A drone lifts its cargo by a single eye, and this beam carries the eye. Its middle is the datum.
- It rests on two supports, 110 mm to either side. Each has a level top and two M3 bolts, at 91.5 and 128.5 mm from the middle.
- At the middle hangs a DIN 580 eye bolt, M8 with a 13 mm shank and a 20 mm collar. The hook must swing freely under it.
- Load: 32 kg, and up to 3 g in a jolt.
- The eye's nut must be easy to inspect from above.
- Only 15 a year, so special tooling is out.

At 15 a year, stock section is the natural start: 6061 channel, 30 x 20 mm with 2 mm walls, sawn to 276 mm and drilled in a jig.

It lies with its flanges up. The flat back sits on the supports and gives the eye's collar a full seat, with nothing beside the hook. The nut stands in the open trough, in plain sight. The back and an M8 locknut take 11.2 mm of the 13 mm shank.

Between the inner bolts the span is 183 mm, so 314 N gives 14.4 N m at the middle. With the 9 mm eye hole taken out, the stress is about 40 MPa, and about 120 at 3 g. 6061-T6 yields at 240 or more.

Four 3.4 mm holes match the supports. The outer ones keep 9.5 mm from centre to end. Anodising finishes it.

The part in CadQuery (millimetres):

```python
"""Hook beam. A channel, drawn upside down: its back is at z = 0 and its flanges point to -z. In use it is turned over and lies on its two supports, flanges up, and the load's eye hangs free under it"""

import cadquery as cq

SIDES = (-1, 1)
M3_CLEAR = 3.4
M8_CLEAR = 9
CLAMP_BOLT = 18.5
LEG_Y = 110
BEAM_L, BEAM_W, BEAM_H, BEAM_WALL = 276, 30, 20, 2

BEAM_BOLT_POINTS = [(0, end * LEG_Y + side * CLAMP_BOLT) for end in SIDES for side in SIDES]

channel = (
    cq.Workplane("XY")
    .box(BEAM_W, BEAM_L, BEAM_H, centered=(True, True, False))
    .translate((0, 0, -BEAM_H))
    .cut(
        cq.Workplane("XY")
        .box(BEAM_W - 2 * BEAM_WALL, BEAM_L, BEAM_H, centered=(True, True, False))
        .translate((0, 0, -BEAM_WALL - BEAM_H))
    )
)

result = (
    channel
    .cut(cq.Workplane("XY").pushPoints(BEAM_BOLT_POINTS).circle(M3_CLEAR / 2).extrude(-BEAM_H))
    .cut(cq.Workplane("XY").circle(M8_CLEAR / 2).extrude(-BEAM_H))
)
```
